A soft bellows runs along the back of each finger of an exercise glove and bends it. Between its ends it must be held at a fixed height over the cloth, at 26 places in a glove: 520,000 parts a year. Datum: on the cloth under the bellows' axis, x along the finger.

- At each place the bellows has a plain neck, 10 mm in diameter and 5.5 mm long, with its axis 15.5 mm over the cloth.
- Folds of 21 mm diameter start at both ends of the neck. The bellows is one closed piece and cannot be threaded through a ring.
- Two ABS pegs stand up from the cloth at y ±6 mm, 2.2 mm in diameter and 5 mm long.
- The next holding place is 21.5 mm away.
- Vacuum on a curled finger pulls the neck toward the cloth with up to 11 N.
- Assembly is by hand, without tools.

Since folds wider than the neck rule out a ring, this is a saddle that clips over the neck from above. Its seat is 10 mm wide. Below it a throat tapers from about 7 mm near the foot to two rounded lips 4.6 mm apart. The soft neck squeezes past them by hand. I estimate that they hold some 15 N against the 11 N pull, to be tested.

The block is 7 mm long, 18 mm wide and 24.5 mm high, with a round top. It is longer than the neck, so each face is dished to 16 mm, and the first fold bears in the dish and not on an edge.

It is injection-moulded in ABS, which can be solvent-cemented to the ABS pegs. Each leg has a blind hole for its peg, 9 mm deep. The mould parts at mid-length, with 1° of draft to both faces; the peg holes run across that direction and need a slide at the foot.

The part in FreeCAD (millimetres):

```python
"""Block. A saddle that clips over a neck of the bellows and holds it over the cloth. No air touches it."""

import math
import FreeCAD as App
import Part
from FreeCAD import Vector

BLOCK_L = 7
BLOCK_W = 18
PITCH = 21.5
AXIS_H = 15.5  # of the bellows over the cloth
DRAFT, LEAD_IN, BLOCK_EDGE_R = 1, 0.3, 0.4
FOLDS = 4
FOLD_PITCH = 4
ROOT_D = 10
FOLD_X = (PITCH - FOLDS * FOLD_PITCH) / 2  # where a neck ends and the folds begin
SEAT_D, DISH_D, THROAT_W = ROOT_D, 16, 7  # a block's seat for the neck, the dish before it, and the way in
LIP_GAP = 4.5  # the way in narrows to two lips, which keep the neck seated when vacuum pulls a curled bellows toward the cloth
STUD_PITCH = 12
PEG_D = 2.2
PEG_HOLE_L = 9
PEG_PLAY = 0.1


def stud_holes():
    """Places of the holes for the pegs."""
    return [Vector(0, way * STUD_PITCH / 2, 0) for way in (1, -1)]


def arch(x):
    """A block's section at x, seen along the finger: a saddle whose throat tapers to two round lips under the neck that it clips over."""
    inset = abs(x) * math.tan(math.radians(DRAFT))
    lip_z = AXIS_H - math.sqrt(SEAT_D**2 - LIP_GAP**2) / 2
    axis = Vector(0, 0, AXIS_H)
    mouth = Vector(0, THROAT_W / 2, 0)
    along = (Vector(0, LIP_GAP / 2, lip_z) - mouth).normalize()

    # normals into the material, of the underside, the throat and the chamfer between them
    up = Vector(0, 0, 1)
    inward = Vector(0, along.z, -along.y)
    slant = (up + inward).normalize()

    def corner(point, n1, n2):
        return point + (n1 + n2) * (inset / (1 + n1.dot(n2)))

    chamfer_low = corner(mouth + Vector(0, 2 * LEAD_IN, 0), up, slant)
    chamfer_high = corner(mouth + along * (2 * LEAD_IN), slant, inward)

    # the round lip touches the throat and the seat
    start = mouth + inward * BLOCK_EDGE_R
    q = start - axis
    reach = SEAT_D / 2 + BLOCK_EDGE_R
    t = -q.dot(along) - math.sqrt(q.dot(along) ** 2 - q.dot(q) + reach**2)
    lip = start + along * t
    to_axis = (axis - lip).normalize()
    lip_r = BLOCK_EDGE_R - inset
    lip_low = lip - inward * lip_r
    lip_mid = lip + (to_axis - inward).normalize() * lip_r
    lip_high = lip + to_axis * lip_r

    half_w = BLOCK_W / 2 - inset
    foot = Vector(0, half_w, inset)
    shoulder = Vector(0, half_w, AXIS_H)
    top = Vector(0, 0, AXIS_H + half_w)
    seat_top = Vector(0, 0, AXIS_H + SEAT_D / 2 + inset)

    def other(point):
        return Vector(point.x, -point.y, point.z)

    def line(a, b):
        return Part.LineSegment(a, b).toShape()

    def arc(a, b, c):
        return Part.Arc(a, b, c).toShape()

    outline = Part.Wire([
        line(foot, shoulder),
        arc(shoulder, top, other(shoulder)),
        line(other(shoulder), other(foot)),
        line(other(foot), other(chamfer_low)),
        line(other(chamfer_low), other(chamfer_high)),
        line(other(chamfer_high), other(lip_low)),
        arc(other(lip_low), other(lip_mid), other(lip_high)),
        arc(other(lip_high), seat_top, lip_high),
        arc(lip_high, lip_mid, lip_low),
        line(lip_low, chamfer_high),
        line(chamfer_high, chamfer_low),
        line(chamfer_low, foot),
    ])
    return outline.translated(Vector(x, 0, 0))


def dish():
    """The hollow in a block's face, on which the first fold bears"""
    return Part.makeCone(DISH_D / 2, SEAT_D / 2 + LEAD_IN, BLOCK_L / 2 - FOLD_X, Vector(BLOCK_L / 2, 0, AXIS_H), Vector(-1, 0, 0))


def peg_holes():
    """A blind hole in each leg"""
    mouth = (PEG_D + PEG_PLAY) / 2
    return [Part.makeCone(mouth + 0.03, mouth - 0.05, PEG_HOLE_L, place) for place in stud_holes()]


def arch_edges(shape):
    """The outer edges of a block's end faces, but for those on the cloth."""
    ends = [e for e in shape.Edges if e.BoundBox.XLength < 0.01 and abs(abs(e.CenterOfMass.x) - BLOCK_L / 2) < 0.01]
    return [e for e in ends if abs(e.CenterOfMass.y) > 0.45 * BLOCK_W or e.BoundBox.ZMax > AXIS_H + 0.45 * BLOCK_W]


hollows = [dish(), dish().rotated(Vector(0, 0, 0), Vector(0, 0, 1), 180), *peg_holes()]
block = Part.makeLoft([arch(-BLOCK_L / 2), arch(0), arch(BLOCK_L / 2)], True, True)
block = block.makeFillet(BLOCK_EDGE_R, arch_edges(block))
block = block.cut(hollows)

result = block
Part.show(result)
```
